A hot-gas nozzle, 130 mm square outside with 1 mm walls, must be changed by hand under a heater, and this part joins its upper end to the heater's flat underside. From the nozzle's axis, four fixed shoulder screws stand at x = ±84, y = ±40, with shoulders 5.5 in diameter and 2.1 long and heads of 8.5; a sprung pin of 4 mm comes down at x = -70, y = -91. Side plates stand at x = ±93 and another plate behind at y = 84, the front is open, the gas reaches 450 °C, the nozzle weighs about 1 kg, and 25 are needed a year.

To change a hot nozzle quickly, the screws should stay where they are. So the plate has four keyholes. It goes up over the heads through 10.5 mm holes, then slides back 6 mm until the shoulders sit in 7 mm slots. The pin drops into a 6 mm hole and stops it from sliding out again.

These sizes let a cold nozzle go onto a hot heater. At 450 °C the screws stand 84 x 430 x 0.0000175 = 0.63 mm further out on each side. Slots of 5.8 mm would give 0.15, enough for a difference of about 100 °C; slots of 7 give 0.75, and the 8.5 heads still hold the plate. Measured straight out from the axis, the heads move 0.70 and the pin 0.86, and their holes give 1.0. In return, the nozzle can sit up to 1.6 mm off the axis, since it can also turn a little about the pin.

The nozzle has no handle and is held by its walls. While the heater or the nozzle is hot, nozzles are changed only in gloves rated for contact with 500 °C (EN 407, contact heat level 4). That rating is for 15 seconds, so a steel tray for the hot nozzle stands within reach before the pin is lifted.

The plate is laser-cut from 2 mm 304, which fits under the 2.1 mm shoulders with 0.1 play. It is 182 x 160 mm, so it passes between the side plates with 2 on each side and keeps 1.75 of metal outside the large holes. A tab at the front left reaches out to the pin.

The opening is 128 square, flush with the nozzle's inside, so the gas meets no step. The nozzle's walls are welded on from below. That can warp the plate by more than its 0.1 play, so it is clamped flat for welding, and flattened afterwards until it slides freely on four such screws.

The part in OpenSCAD (millimetres):

```openscad
// Nozzle flange. Is lifted over the heads of four shoulder screws and pushed back along its keyholes, until the latch drops in. z = 0 is the nozzle's mouth, 164 below the plate

$fn = 96;

NOZZLE = 130;
NOZZLE_H = 164;
NOZZLE_T = 1;
FLANGE_T = 2;
PLENUM = 160;
// the fixings lie outside the largest nozzle, 156 square for parts of 150
FLANGE_HALF = 91;
KEYHOLE_AT = [84, 40];
KEYHOLE_SLIDE = 6;
LATCH_AT = [-70, -91];
LATCH_TAB = 10;
LATCH_PIN_D = 4;
SHOULDER_D = 5.5;  // the shoulder's diameter
SHOULDER_HEAD_D = 8.5;

// let a cold nozzle onto a heater at 450 C, whose screws stand 0.63 further out on each side, and whose pin 0.86
HOT_SLOT_PLAY = 1.5;
HOT_HOLE_PLAY = 2;

CORNER_R = 4;

function both(size) = [-size, size];

module rounded(size, radius) {
    offset(r = radius) offset(delta = -radius) square(size, center = true);
}

// The outline that the heater's underside and the nozzle's flange share, with a tab for the latch.
module nozzle_plate() {
    half = PLENUM / 2;
    tab = LATCH_AT + [LATCH_TAB, -LATCH_TAB];
    // rounds the outer corners and the inner one beside the tab
    offset(r = -CORNER_R) offset(r = 2 * CORNER_R) offset(delta = -CORNER_R)
        polygon([
            [-FLANGE_HALF, tab.y],
            tab,
            [tab.x, -half],
            [FLANGE_HALF, -half],
            [FLANGE_HALF, half],
            [-FLANGE_HALF, half]
        ]);
}

module keyhole() {
    width = SHOULDER_D + HOT_SLOT_PLAY;
    translate([0, KEYHOLE_SLIDE]) circle(d = SHOULDER_HEAD_D + HOT_HOLE_PLAY);
    hull() {
        circle(d = width);
        translate([0, KEYHOLE_SLIDE]) circle(d = width);
    }
}

module flange() {
    translate([0, 0, NOZZLE_H])
        linear_extrude(FLANGE_T)
            difference() {
                nozzle_plate();
                rounded(NOZZLE - 2 * NOZZLE_T, NOZZLE_T);
                for (x = both(KEYHOLE_AT.x), y = both(KEYHOLE_AT.y))
                    translate([x, y]) keyhole();
                translate(LATCH_AT) circle(d = LATCH_PIN_D + HOT_HOLE_PLAY);
            }
}

flange();
```
